Wafer cassettes are set by hand on a sliding stage. The nest plate is the flat seat on top, and the lid over the stage's wiring.
- Origin: middle of the wafer row, on the stage's top face; y rearward. The stage spans x ±106, y −166.5 to 153.5.
- To be covered: a pocket, x ±36, y −72.5 to 125.5, and wire grooves reaching x ±90 between y 54 and 114. Two more grooves, 5 wide, run forward at x 8 to y −157, and back at x 80 to y 141.5, where the cable turns down through a notch in the stage's rear edge.
- The plate carries a cassette 203 mm long with its rear face at y 101.6; side rails, x ±68 to ±85, y −133.5 to 40.5; a front bar 170 × 25 at y −147; sensor blocks 24 × 28 at x ±82, y 56.5, with leads going down at x ±87; and a stop with a foot 188 wide, y 101.6 to 137.6.
- Lift blades, 10 × 170, pass at x ±55, y 0, and at y 225 with the stage out.
- Load: 20 N of cassette and wafers, and a 20 N push.
- Wiped with isopropanol; 60 a year.

What the cassette needs is a flat face with nothing standing proud, and what the wiring needs is a lid that comes off. One 6 mm plate of 6061-T6 does both. It is milled from both faces and anodised.

Six millimetres gives the M3 screws of rails and sensor blocks a thread two diameters long, right through the plate. The screws that hold the plate down are countersunk from above, so the cassette slides over them. Those of the front bar are countersunk from below, so the plate still lies flat on the stage.

The outline follows what it carries. It is 170 mm wide at the front, flush with bar and rails, and 188 mm from y 42.5 back, where the sensor blocks, the stop and the outer wire grooves need the width.

Two slots of 17 × 174 mm pass the blades with 3.5 mm at each face and 2 mm at each end. Notches 12.5 mm deep in the rear edge clear them when the stage is out. Two 9 mm holes take bushes for the sensor leads.

The plate has no holes but those for screws, blades and leads. Even a 4 mm one through the seat at x −38, y −29.5 would touch the pocket's edge, and isopropanol could creep in to the wiring. The edges have none at all, as a hole in the front one would need a third setting.

The part in build123d (millimetres):

```python
"""Nest plate.

The middle of the wafer row lies at y -155.5 here, so each y is the brief's less 155.5; z is up from the stage's top face."""

from build123d import *

UP = (0, 0, 1)
DOWN = (0, 0, -1)
SIDES = (-1, 1)
BELOW = (Align.CENTER, Align.CENTER, Align.MAX)
CLEAR = {2: 2.4, 3: 3.4, 4: 4.5, 5: 5.5, 6: 6.6, 8: 9}
FLAT_HEAD = 2.24  # diameters, ISO 10642
CUTTER_R = 3.5
BATCH_Y = -155.5
ARM_X = 55
SHUTTLE_STROKE = 225
ARM_SLOT = (17, 174)
WIRE_X = 87
LEAD_BUSH = (6, 9, 6)
NEST_HALF, NEST_EAR_HALF, NEST_FRONT, NEST_EAR_Y, NEST_REAR, NEST_T = 85, 94, -315, -113, -5, 6
NEST_SCREWS = [(s * 57, y) for s in SIDES for y in (-251, -60)] + [(0, -240)]
NEST_BAR_W = 25
NEST_BAR_SCREW_X = 50
NEST_RAIL_Y = (-289, -115)
NEST_RAIL_SCREW_X = 79.5
NEST_RAIL_SCREW_DY = (-62, 0, 62)
BEAM_Y = -99
BEAM_SCREW_DY = 9.5
STOP_SCREW_X = 88
STOP_SCREW_Y = -25


def on(way, points):
    """Places on a face that looks along way."""
    return [Plane(origin=point, z_dir=way).location for point in points]


def span(u0, u1, v0, v1, radius=0, mode=Mode.ADD):
    """A rectangle between its edges, in the open sketch."""
    with Locations(((u0 + u1) / 2, (v0 + v1) / 2)):
        if radius:
            RectangleRounded(abs(u1 - u0), abs(v1 - v0), radius, mode=mode)
        else:
            Rectangle(abs(u1 - u0), abs(v1 - v0), mode=mode)


def bored(places, d, depth):
    with Locations(*places):
        Cylinder(d / 2, depth, align=BELOW, mode=Mode.SUBTRACT)


def countersunk(places, m, depth):
    bored(places, CLEAR[m], depth)
    with Locations(*places):
        Cone(m / 2, FLAT_HEAD * m / 2, 0.62 * m, align=BELOW, mode=Mode.SUBTRACT)


def arm_slots(depth):
    """Where the arms rise: slots with the stage in, notches in its rear edge with the stage out."""
    with BuildSketch() as slots:
        with Locations(*[(s * ARM_X, BATCH_Y + out) for s in SIDES for out in (0, SHUTTLE_STROKE)]):
            RectangleRounded(*ARM_SLOT, CUTTER_R)  # round corners
    extrude(slots.sketch, amount=depth, mode=Mode.SUBTRACT)


def nest_screws():
    rails = [(s * NEST_RAIL_SCREW_X, sum(NEST_RAIL_Y) / 2 + dy) for s in SIDES for dy in NEST_RAIL_SCREW_DY]
    blocks = [(s * WIRE_X, BEAM_Y + t * BEAM_SCREW_DY) for s in SIDES for t in SIDES]
    return rails, blocks


with BuildPart() as nest:
    with BuildSketch() as outline:
        span(-NEST_HALF, NEST_HALF, NEST_FRONT, NEST_REAR)
        span(-NEST_EAR_HALF, NEST_EAR_HALF, NEST_EAR_Y, NEST_REAR)
        fillet(outline.vertices().group_by(Axis.Y)[1].sort_by(Axis.X)[1:3], CUTTER_R)
    extrude(amount=NEST_T)
    arm_slots(NEST_T)
    countersunk(on(UP, [(x, y, NEST_T) for x, y in NEST_SCREWS]), 3, NEST_T)
    countersunk(on(DOWN, [(s * NEST_BAR_SCREW_X, NEST_FRONT + NEST_BAR_W / 2) for s in SIDES]), 3, NEST_T)
    for points in nest_screws():
        bored(on(DOWN, points), 3, NEST_T)
    bored(on(DOWN, [(s * WIRE_X, BEAM_Y) for s in SIDES]), LEAD_BUSH[1], NEST_T)  # for the sensors' leads
    bored(on(DOWN, [(s * STOP_SCREW_X, STOP_SCREW_Y) for s in SIDES]), CLEAR[5], NEST_T)

result = nest.part
```
